Each horizontal thruster of an underwater vehicle hangs from a 15 mm polyethylene deck. This piece lies between the thruster's bracket and the deck's underside.

Datum: the plate's centre, y along the thrust.

- Bracket foot: 96 mm along x and 20 mm along y, with two M6 screws from below at x = ±39, y = 0. They reach 9 mm past the foot.
- Deck: four M6 countersunk screws from above, at x = ±11, y = ±30, reaching 10 mm below the deck.
- Thrust about 90 N either way, 100 mm below the bracket's seat.
- The bracket's seat must lie 10 mm below the deck.
- Sea water; the thruster must come off repeatedly without wearing out its threads.
- 160 a year.

The thrust tries to tip a bracket that is only 20 mm wide along its line. With a lever of 110 mm to the deck, 90 N makes 10 N m. On the bracket's own foot, tipping over an edge 10 mm from its screws, that would pull about 500 N on each of two threads in soft plastic. Four screws at ±30 mm bring it down to about 80 N each.

So the piece is a flat plate, laser-cut from 10 mm 6061-T6, which also sets the height of the seat. All six holes are tapped M6 right through: two give the bracket threads in metal that stand repeated removal, and four take the deck screws without nuts.

The outline is 96 × 76 mm, full width at the bracket's ears and tapering to the deck screws, with rounded corners. It is anodised after tapping. The screws are of stainless steel, beside which wet aluminium threads would corrode and seize, so they go in with medium threadlocker, renewed at each fitting, which keeps the sea out.

The model, in build123d:

```python
"""Pylon plate."""

from functools import cache
from build123d import *

UP = (0, 0, 1)
SIDES = (-1, 1)
PYLON_PLATE_T, PYLON_PLATE_SCREWS = 10, (22, 60)
PYLON_T = 20
PYLON_SCREW = 39


def spots(way, points):
    """A place at each point, its z axis along way."""
    return [Plane(point, z_dir=way).location for point in points]


def level(z, points, way=UP):
    return spots(way, [(x, y, z) for x, y in points])


def corners_of(length, width, centre=(0, 0)):
    return [(centre[0] + a * length / 2, centre[1] + b * width / 2) for a in SIDES for b in SIDES]


def outline(corners, soften=fillet):
    """A sketch through corners (x, y); a third number rounds or chamfers that corner."""
    with BuildSketch() as sketch:
        Polygon(*[corner[:2] for corner in corners], align=None)
        for x, y, *size in corners:
            if size:
                soften(sketch.vertices().sort_by_distance((x, y, 0))[0], size[0])
    return sketch.sketch


def mirrored(corners):
    """The half of an outline at +y, and the same mirrored to -y."""
    return corners + [(x, -y, *r) for x, y, *r in reversed(corners) if y]


def holes(places, d, depth, mouth=0):
    """Holes that go in at each place, chamfered at 90 degrees out to mouth."""
    with Locations(*places):
        Cylinder(d / 2, depth, align=(Align.CENTER, Align.CENTER, Align.MAX), mode=Mode.SUBTRACT)
        if mouth:
            Cone(d / 2, mouth / 2, (mouth - d) / 2, align=(Align.CENTER, Align.CENTER, Align.MAX), mode=Mode.SUBTRACT)


@cache
def make_pylon_plate():
    """Gives the thruster's bracket, or pylon, threads in metal, and spreads the thrust's moment under the deck on four through screws. Its underside, the bracket's seat, lies on z = 0"""
    (across, along), end = PYLON_PLATE_SCREWS, PYLON_SCREW + 9
    with BuildPart() as part:
        extrude(outline(mirrored([(-end, PYLON_T / 2, 4), (-across / 2 - 5, along / 2 + 8, 6), (across / 2 + 5, along / 2 + 8, 6), (end, PYLON_T / 2, 4)])), PYLON_PLATE_T)
        holes(level(PYLON_PLATE_T, corners_of(across, along) + [(s * PYLON_SCREW, 0) for s in SIDES]), 6, PYLON_PLATE_T)
    return part.part


result = make_pylon_plate()
```
